This shaft takes 2.94 N m from a servo's last pinion to its steering arm. Heights are from the top of the lower bearing (6 mm bore, 3.5 mm wide, below that level); the upper one, 6 x 10 x 2.5 mm, starts at 10.4, with an O-ring above it against mud and water. The pinion, 11 teeth, module 0.4, 20 degrees, shift +0.4, is 10.4 mm away from 3.3 to 8.1; above it to 10.0 a wheel of 6.9 mm radius turns on the same axis. Fixed stops outside a radius of 5.4 mm come down to 8.0 and must be met squarely, 95 degrees either side of mid-travel, by a lug 2.5 mm wide that points away from the pinion at mid-travel. The arm needs a 25-tooth, 5.9 mm spline ending at 18.8, with an M3 screw 4.8 mm deep. From below, a sensor fork enters: a head 4.3 mm across with flats 3.2 mm apart, from 1.0 to 2.8, with 4.2 mm prongs under it. We need 50,000 a year.

Wheel, lug, spline and flatted socket would take many cuts from bar. At 50,000 a year they are moulded together from steel powder. Only what needs accuracy is machined: the gear teeth are hobbed, the thread tapped and the journals ground to 5.99 mm.

- The wheel has 41 teeth, shift -0.4, and a 4 mm face within the pinion's length. It carries 2.94 / 0.0082 = 359 N, so the steel is case-hardened.
- The stop lug reaches 7.45 mm. The tooth roots are at 7.54 mm, so the hob passes over it.
- Beside the neighbouring wheel the shaft is 6.6 mm thick, which leaves about 0.15 mm at the narrowest place, and 0.07 mm when the shaft rises by its end play and brings the fillet at its root up beside the wheel. Its end there is the upper bearing's shoulder, with 0.15 mm of end play.
- A 4.7 mm bore takes the prongs, and above it a socket 0.06 mm tight grips the fork's head.
- About 3 mm of solid steel between the cored hole and the screw hole keeps water out. Nickel plating protects the outside.

The model, in FreeCAD:

```python
"""Output gear. Wheel, shaft, stop lug and spline in one; its origin lies in the underside of the teeth, 3.7 above the top of the lower bearing.
TRAIN_TOP and the constants that end in _Z are heights from a level 1.0 above the top of that bearing."""

import FreeCAD as App
import Part
from FreeCAD import Vector
from math import acos, cos, degrees, pi, radians, sin, tan


class Gear:
    """Involute teeth, with the first tooth on +x."""

    def __init__(self, module, teeth, shift, pressure_angle=20, backlash=0.02, short=0):
        self.module = module
        self.teeth = teeth
        self.shift = shift
        self.pressure_angle = pressure_angle
        self.backlash = backlash
        self.short = short  # modules by which the tips are turned down, for a land of 0.4 modules

    @property
    def pitch_r(self):
        return self.module * self.teeth / 2

    @property
    def tip_r(self):
        return self.pitch_r + self.module * (1 + self.shift - self.short)

    @property
    def root_r(self):
        return self.pitch_r - self.module * (1.25 - self.shift)

    @property
    def base_r(self):
        return self.pitch_r * cos(radians(self.pressure_angle))

    def half_tooth(self, r):
        """Half of a tooth's thickness at radius r, in degrees."""
        flank, there = radians(self.pressure_angle), acos(min(self.base_r / r, 1))
        thickness = self.module * (pi / 2 + 2 * self.shift * tan(flank)) - self.backlash
        return degrees(thickness / 2 / self.pitch_r + tan(flank) - flank - tan(there) + there)

    def point(self, tooth, side, r):
        return polar(r, 360 * tooth / self.teeth + side * self.half_tooth(r))


LEAD_IN = 0.3
OUTPUT_WHEEL = Gear(0.4, 41, -0.4)
THIRD_T = 1.9
OUTPUT_T = 4
FIRST_PINION_L = 3
THIRD_PINION_L = 6.7
WHEEL_GAP = 0.4
FLANGE_T = 0.3
DECK_DEPTH, DECK_T = 3, 2
FLOOR_Z = DECK_T - DECK_DEPTH
FIRST_Z = FLOOR_Z + FLANGE_T
THIRD_Z = FIRST_Z + FIRST_PINION_L
TRAIN_TOP = THIRD_Z + THIRD_PINION_L
OUTPUT_Z = TRAIN_TOP - THIRD_T - WHEEL_GAP - OUTPUT_T
SPLINE, SPLINE_D, SPLINE_L, SPLINE_Z = Gear(0.22, 25, 0.6, 30, 0), 5.9, 3.8, 17.8  # standard 25T servo spline, and its top
HORN_THREAD, HORN_THREAD_L, HORN_DRILL_D, HORN_DRILL_L = 3, 6, 2.5, 7.5
BEARING_BORE = 6
UPPER_D = 10
LOWER_W = 3.5
UPPER_Z, LOWER_Z = TRAIN_TOP + WHEEL_GAP, FLOOR_Z - LOWER_W
UPPER_SHOULDER = 0.3
LOWER_SHOULDER = 0.6
JOURNAL_PLAY = 0.01
OUTPUT_PLAY = 0.15
SHAFT_END_Z = LOWER_Z + 0.1
LUG_R, LUG_W, LUG_GAP = 7.45, 2.5, 0.3  # stop lug on the output gear
COUPLER_D, COUPLER_FLATS, COUPLER_HEAD, COUPLER_PRESS, COUPLER_Z = 4.3, 3.2, 1.8, 0.06, 0
SHAFT_BORE, SHAFT_CORE_D = 4.7, 2.6


def polar(r, angle):
    return Vector(r * cos(radians(angle)), r * sin(radians(angle)), 0)


def teeth(gear, tip_r=None):
    """The outline of a gear, with its tips turned down to tip_r if that is given."""
    tip_r = tip_r or gear.tip_r
    root_r = gear.root_r
    start = max(gear.base_r, root_r)
    flank = (start, (start + tip_r) / 2, tip_r)
    curves = []
    for k in range(gear.teeth):
        if start > root_r:
            curves.append(Part.LineSegment(gear.point(k, -1, root_r), gear.point(k, -1, start)))
        curves.append(Part.Arc(*[gear.point(k, -1, r) for r in flank]))
        curves.append(Part.Arc(gear.point(k, -1, tip_r), polar(tip_r, 360 * k / gear.teeth), gear.point(k, 1, tip_r)))
        curves.append(Part.Arc(*[gear.point(k, 1, r) for r in reversed(flank)]))
        if start > root_r:
            curves.append(Part.LineSegment(gear.point(k, 1, start), gear.point(k, 1, root_r)))
        curves.append(Part.Arc(gear.point(k, 1, root_r), polar(root_r, 360 * (k + 0.5) / gear.teeth), gear.point(k + 1, -1, root_r)))
    return Part.Face(Part.Wire([curve.toShape() for curve in curves]))


def turned(points):
    """A solid of revolution about Z, from the (radius, height) corners of its profile."""
    outline = Part.makePolygon([Vector(r, 0, z) for r, z in points + points[:1]])
    return Part.Face(outline).revolve(Vector(0, 0, 0), Vector(0, 0, 1), 360)


shoulder, top = UPPER_Z - OUTPUT_PLAY - OUTPUT_Z, SPLINE_Z - OUTPUT_Z
foot, end, socket = FLOOR_Z - OUTPUT_Z, SHAFT_END_Z - OUTPUT_Z, COUPLER_Z - OUTPUT_Z

wheel = teeth(OUTPUT_WHEEL).extrude(Vector(0, 0, OUTPUT_T))
spline = teeth(SPLINE, SPLINE_D / 2).extrude(Vector(0, 0, SPLINE_L)).translated(Vector(0, 0, top - SPLINE_L))

journal, upper, lower, web = (BEARING_BORE - JOURNAL_PLAY) / 2, BEARING_BORE / 2 + UPPER_SHOULDER, BEARING_BORE / 2 + LOWER_SHOULDER, UPPER_D / 2
roots = [(lower + 0.05, 0), (upper, OUTPUT_T)]
shaft = turned([(0, end), (journal - 0.2, end), (journal, end + LEAD_IN), (journal, foot), (lower, foot), roots[0], (web, 0), (web, OUTPUT_T), roots[1],
                (upper, shoulder), (journal, shoulder), (journal, top - SPLINE_L - 0.2), (SPLINE_D / 2, top - SPLINE_L), (0, top - SPLINE_L)])
root_edges = [e for e in shaft.Edges if isinstance(e.Curve, Part.Circle)
              and any(abs(e.Curve.Radius - r) < 1e-4 and abs(e.Curve.Center.z - z) < 1e-4 for r, z in roots)]
shaft = shaft.makeFillet(0.6, root_edges)

# Stop lug; a gear put on the sensor half a turn out has it in the way of the wheel above the pinion
lug_h = UPPER_Z - LUG_GAP - OUTPUT_Z - OUTPUT_T
lug = Part.makeCylinder(LUG_R, lug_h, Vector(0, 0, OUTPUT_T)).common(
    Part.makeBox(2 * LUG_R, LUG_W, lug_h, Vector(-2 * LUG_R, -LUG_W / 2, OUTPUT_T)))

gear = wheel.multiFuse([spline, shaft, lug]).removeSplitter()

# Lead-in of the spline
gear = gear.cut(turned([(SPLINE_D / 2 - LEAD_IN, top), (SPLINE_D / 2 + 0.1, top - LEAD_IN - 0.1), (SPLINE_D / 2 + 0.1, top)]))

# Room for the coupler's prongs, the socket of its head, and a cored hole above
bore, core = SHAFT_BORE / 2, SHAFT_CORE_D / 2
gear = gear.cut(turned([(0, end), (bore, end), (bore - 0.04, socket), (core + 0.06, socket), (core, OUTPUT_T), (0, OUTPUT_T)]))
flats = COUPLER_FLATS - COUPLER_PRESS
head = Part.makeCylinder((COUPLER_D - COUPLER_PRESS) / 2, COUPLER_HEAD, Vector(0, 0, socket)).common(
    Part.makeBox(flats, COUPLER_D, COUPLER_HEAD, Vector(-flats / 2, -COUPLER_D / 2, socket)))
gear = gear.cut(head)

# M3 for the horn screw
thread, drill = HORN_THREAD / 2, HORN_DRILL_D / 2
gear = gear.cut(turned([(0, top), (thread + 0.2, top), (thread, top - 0.2), (thread, top - HORN_THREAD_L), (drill, top - HORN_THREAD_L), (drill, top - HORN_DRILL_L),
                        (0, top - HORN_DRILL_L - drill / tan(radians(70)))]))

result = gear
Part.show(result)
```
